A bottle jack has to be lifted in and out of its press by hand. Give it something to hold, fixed to its reservoir.

The reservoir is an upright steel cylinder, 100 mm in diameter with a 2 mm wall. Fix it to the two sides, 124 mm above the lower rim, where the straight wall ends. More than 4 mm forward of the axis the sides must stay free. On one side the pump lever swings past, so keep within 58 mm of the axis there. At the back, 118 mm above the rim, is a rubber filler plug with a 14 mm head that stands out 2.5 mm; fingers must still get at it.

Allow for a weight of 113 N. Hands may be oily and gloved. We need 2,000 a year.

A loop behind the reservoir keeps clear of the lever and gives the fingers room. I bend it from 6 mm round wire in S355, which has no sharp edges and needs only a bender.

It is a flat U, 100 mm wide inside, so its legs touch the reservoir's sides and are welded there. Outside it measures 112 mm, 56 mm from the axis, inside the lever's limit. The legs run from 3 mm in front of the axis to 30 mm behind it, and a half circle of 53 mm radius closes the loop. That leaves 30 mm between wire and reservoir at the back, enough for fingers and for pulling the filler plug.

Lifted at the far end, each leg carries 56.5 N at 83 mm, or 4.7 N m. On 21.2 mm3 that is 221 MPa against a yield of 355. It bears the weight with a moderate jerk, but it isn't meant for lifting the whole press. It is painted with the shell.

The model, in CadQuery:

```python
"""Carrying handle. The origin is on the reservoir's axis, 124 mm above its lower rim; +Y points to the back."""

import cadquery as cq

SHELL_D = 100
BAIL_D = 6
BAIL_LEG = 30
BAIL_R = (SHELL_D + BAIL_D) / 2

path = (
    cq.Workplane("XY")
    .moveTo(BAIL_R, -BAIL_D / 2)
    .lineTo(BAIL_R, BAIL_LEG)
    .threePointArc((0, BAIL_LEG + BAIL_R), (-BAIL_R, BAIL_LEG))
    .lineTo(-BAIL_R, -BAIL_D / 2)
)

result = (
    cq.Workplane("XZ", origin=(BAIL_R, -BAIL_D / 2, 0))
    .circle(BAIL_D / 2)
    .sweep(path)
)
```
